A mower's two driven wheels must grip wet grass on a 40% slope without tearing the lawn; that makes 120,000 tyres a year. The datum is the wheel's axis and the rim's inner edge. The rim is glass-filled polypropylene, 56 mm wide, and its outside tapers from 85 mm radius at the outer edge to 84.3 at the inner one. The axle must ride 102.5 mm above firm ground, and the body leaves 115 mm of radius free. The motor gives 5 N·m at peak, which is 49 N at the ground, and in the worst case one small spot of the tread takes it all. Sun, frost, mud and years of turning on the spot are to be expected, and the tyre must never creep round its rim.

Moulding TPE straight over the rim bonds the two, so the tyre can't creep and nobody has to stretch it on. A grade that welds to polypropylene is needed.

Grip on wet grass comes from lugs that press in. The band is only 4.8 mm thick at its middle, and cleats stand 13 mm above it, to the 102.5 mm radius. There are two rows of 15, staggered by half a pitch, so one row bites while the other is between cleats and the wheel rolls more evenly.

Each cleat tapers from about 8 mm at the band to 2.6 at the tip. With all 49 N on one tip, the root sees 49 x 13 / 296 mm³ = 2.2 MPa, which the rubber takes by bending.

The cleats run straight along the axle, and both rows end at the middle. The mould parts there, and each half draws off its own row. The band falls away toward both edges, which eases turning on the spot. On the outer side the band runs 1 mm past the rim.

The model, in build123d:

```python
"""Tyre. z is the wheel's axis and runs outward from the mower's middle; the rim's inner edge, the datum, lies at z = 146."""

import math
from build123d import *

DRAFT = 0.7
WHEEL_R = AXLE_Z = 102.5  # over the cleats


def lean(height, draft=DRAFT):
    return abs(height) * math.tan(math.radians(draft))


def contour(points, z, inset=0.0, radius=0.0, least=0.4):
    """A polygon at height z, moved inward by inset, with round corners no tighter than least; a third figure on a corner is its own radius."""
    flat = [Vector(p[0], p[1], z) for p in points]
    turn = math.copysign(1, sum(a.cross(b).Z for a, b in zip(flat, flat[1:] + flat[:1])))
    corners = []
    for k, p in enumerate(flat):
        u, v = (p - flat[k - 1]).normalized(), (flat[(k + 1) % len(flat)] - p).normalized()
        p = p + Vector(-u.Y - v.Y, u.X + v.X) * (turn * inset / (1 + u.dot(v)))
        r = points[k][2] if len(points[k]) > 2 else radius
        if r:
            r, half = max(r - inset * math.copysign(1, turn * u.cross(v).Z), least), math.acos(u.dot(v)) / 2
            corners.append([p - u * (r * math.tan(half)), p + (v - u).normalized() * (r / math.cos(half) - r), p + v * (r * math.tan(half))])
        else:
            corners.append([p])
    edges = []
    for corner, following in zip(corners, corners[1:] + corners[:1]):
        edges += [Edge.make_three_point_arc(*corner)] if len(corner) > 1 else []
        edges.append(Edge.make_line(corner[-1], following[0]))
    return Wire(edges)


def tiers(points, levels, radius=0.0, plane=Plane.XY, least=0.4):
    """The outline lofted straight through levels of (height, inset)."""
    return Solid.make_loft([plane * contour(points, z, inset, radius, least) for z, inset in levels], ruled=True)


def block(points, z0, z1, radius=0.0, inset=0.0, draft=DRAFT, plane=Plane.XY):
    """The outline extruded from z0 to z1, narrowing by the draft (widening, if that is negative)."""
    return tiers(points, [(z0, inset), (z1, inset + math.copysign(lean(z1 - z0, abs(draft)), draft))], radius, plane)


def turned(profile, at=(0, 0), plane=Plane.XY):
    """The section (r, z) revolved about an upright axis; a third figure on a corner is its radius."""
    with BuildPart() as body:
        with BuildSketch(Plane.XZ) as section:
            Polygon(*(p[:2] for p in profile), align=None)
            for r, z, radius in (p for p in profile if len(p) > 2):
                fillet(section.vertices().sort_by_distance((r, z))[0], radius)
        revolve(axis=Axis.Z)
    return body.solid().moved(plane.location * Pos(*at[:2]))


RIM_R, RIM_IN, RIM_OUT, TREAD_R, CLEATS = 85, 146, 202, 89.5, 15


def rim_face(z):
    return RIM_R - lean(RIM_OUT - z)


middle, out = (RIM_IN + RIM_OUT) / 2, RIM_OUT + 1
cleat = [(TREAD_R - 3, -4.6), (WHEEL_R, -1.3), (WHEEL_R, 1.3), (TREAD_R - 3, 4.6)]
with BuildPart() as tyre:
    add(turned([(rim_face(RIM_IN), RIM_IN), (TREAD_R - 1.8, RIM_IN), (TREAD_R - 0.4, middle - 14), (TREAD_R, middle), (TREAD_R - 0.4, middle + 14), (TREAD_R - 1.8, out), (RIM_R, out), (RIM_R, RIM_OUT)]))
    for start, z0, z1 in ((0, middle, RIM_IN), (180 / CLEATS, middle, out)):  # two staggered rows
        with PolarLocations(0, CLEATS, start):
            add(block(cleat, z0, z1, draft=0.5))

result = tyre.part
```
